This is the leg that joins a beach wheelchair's frame to a front caster. There are two a chair, so 4,000 a year. Take the top hinge axis as datum, with the chair open.

The leg turns there on an 11.75 mm bush. A second bush of that size, for brace and footrest, sits 144 mm forward and 112 down. A 20 mm cross tube joins the leg from the inner side, its axis 149 forward and 145 down. The caster's head tube, 34 mm outside, stands upright against the leg's outer side. Its axis is 149 forward and 27 mm outboard of the leg's middle plane, and it reaches from 124 to 184 down.

The worst case is a loaded chair pushed against a kerb, which bends the leg with 95 Nm at the lower bush. Expect salt spray and knocks.

A 20 mm round tube touches the head tube exactly, since 27 - 17 = 10. I choose steel S355 because the welds lie close to the most heavily bent place, where aluminium would soften.

The wall is 2.5. At the lower 12 mm hole the section keeps about 450 mm³, so 95 Nm gives 211 MPa. A 1.5 wall would reach about 290, too close to 355 once the hole's edge adds its share.

One bend of 50.5° and 40 mm radius takes the tube from its upper slope to 10° off vertical, past the lower bush and the cross tube. The lower hole's edge stays 10 mm clear of the bend, so it is drilled in straight tube. The top runs 20 past its hinge. The tube is sawn, CNC bent and cross-drilled in a jig, then phosphated and powder coated after welding.

The model, in CadQuery:

```python
"""Front leg."""

from math import cos, radians, sin, tan
import cadquery as cq

TUBE = 20
THICK_WALL = 2.5
BEND, STUB = 40, 20  # radius of the steel tubes' bends; a tube's end past its pivot
EYE = 12
LEG_SLOPE, LEG_UPPER, LEG_LEAN, LEG_LOWER = 29.5, 158, 10, 93
ANKLE_AT = 35


def polar(length, angle):
    """A step in the side view, at an angle up from rearward."""
    return cq.Vector(length * cos(radians(angle)), length * sin(radians(angle)))


LEG_BEND, LEG_DOWN = polar(-LEG_UPPER, LEG_SLOPE), polar(-1, 90 - LEG_LEAN)
LEG_TOP, LEG_END = polar(STUB, LEG_SLOPE), LEG_BEND + LEG_DOWN * LEG_LOWER
ANKLE = LEG_BEND + LEG_DOWN * ANKLE_AT
LEG_HOLES = [(0, 0), (ANKLE.x, ANKLE.y)]

# the bend's tangent points, either side of the corner
setback = BEND * tan(radians(90 - LEG_LEAN - LEG_SLOPE) / 2)
bend_start = LEG_BEND + polar(setback, LEG_SLOPE)
bend_end = LEG_BEND + LEG_DOWN * setback

path = (
    cq.Workplane("XZ")
    .moveTo(LEG_TOP.x, LEG_TOP.y)
    .lineTo(bend_start.x, bend_start.y)
    .tangentArcPoint((bend_end.x, bend_end.y), relative=False)
    .lineTo(LEG_END.x, LEG_END.y)
)
section = cq.Plane(
    origin=(LEG_TOP.x, 0, LEG_TOP.y),
    xDir=(0, 1, 0),
    normal=(-LEG_TOP.x, 0, -LEG_TOP.y),
)
tube = cq.Workplane(section).circle(TUBE / 2).circle(TUBE / 2 - THICK_WALL).sweep(path)
holes = cq.Workplane("XZ").pushPoints(LEG_HOLES).circle(EYE / 2).extrude(TUBE, both=True)

result = tube.cut(holes)
```
